- Insulates the underside of a row of eight battery cells from the earthed steel bearer on which the row stands.
- Datum: the middle of the row at the cans' underside; x along the row, y across.
- The cans cover x = ±198.2 mm and y = ±86.95 mm. They weigh 18.4 kg together and rest on this part.
- The bearer's top is 430 mm long and 100 mm wide, centred under the row.
- An aluminium end plate, also earthed, closes each end. Its foot is cut back to x = ±202.7 up to 4.5 mm above the datum, and will be made level with this part's underside.
- The row measures 177.1 mm over its steel bands; nothing may stand out further.
- Upright liners, 0.5 mm thick, insulate the cans from the end plates and, at the sides, from the bands.
- Needed: 4 mm of creepage from can to earthed metal, and a 500 V DC test.
- The row is lowered onto the bearer by a hoist, and lifted off again for repair.
- Yearly number: 6,000.

Creepage at the two ends sets the length. The bearer runs on beneath the end plates, so a sheet cut flush with the cans would leave only its own thickness as a path. This one reaches 3.5 mm past them. With its 0.5 mm edge that makes 4 mm, and 1 mm is still free to the end plate's cut-back foot. The length is therefore 403.4 mm.

The sides need less. The bearer's top ends 50 mm from the middle, some 37 mm inside the cans' edge. The sheet is 175.9 mm wide, 1 mm past the cans on each side and 0.6 mm inside the bands' outer faces.

Glass-epoxy is stiff enough at 0.5 mm to hold its free margins straight, and it withstands being set down on steel under 18 kg, where a thin film could be cut. The rectangle is routed from sheet, with 1 mm corners, and needs no tool of its own. It is glued to the cans, so it can't shift when the row is lifted out.

CAD program (CadQuery, mm):

```python
"""Floor liner. z = 0 is its underside, 0.5 mm below the brief's datum."""

import cadquery as cq

CELLS = 8  # in the row
CELL_T = 47.8
CELL_W = 173.9
PAD_GAP = 2
LINER_T, LINER_MARGIN = 0.5, 3.5  # floor and end liners reach past the cans, for 4 of creepage
BAND_PLAY = 0.5  # at each side, for the cells' width and stagger and the liners' glue
CELL_PITCH = CELL_T + PAD_GAP
STACK_L = CELLS * CELL_PITCH - PAD_GAP + 2 * LINER_T
STACK_W = CELL_W + 2 * (LINER_T + BAND_PLAY)
length = STACK_L + 2 * (LINER_MARGIN - LINER_T)
width = STACK_W
t = LINER_T
corner = 1

result = (
    cq.Workplane("XY")
    .box(length, width, t, centered=(True, True, False))
    .edges("|Z")
    .fillet(corner)
)
```
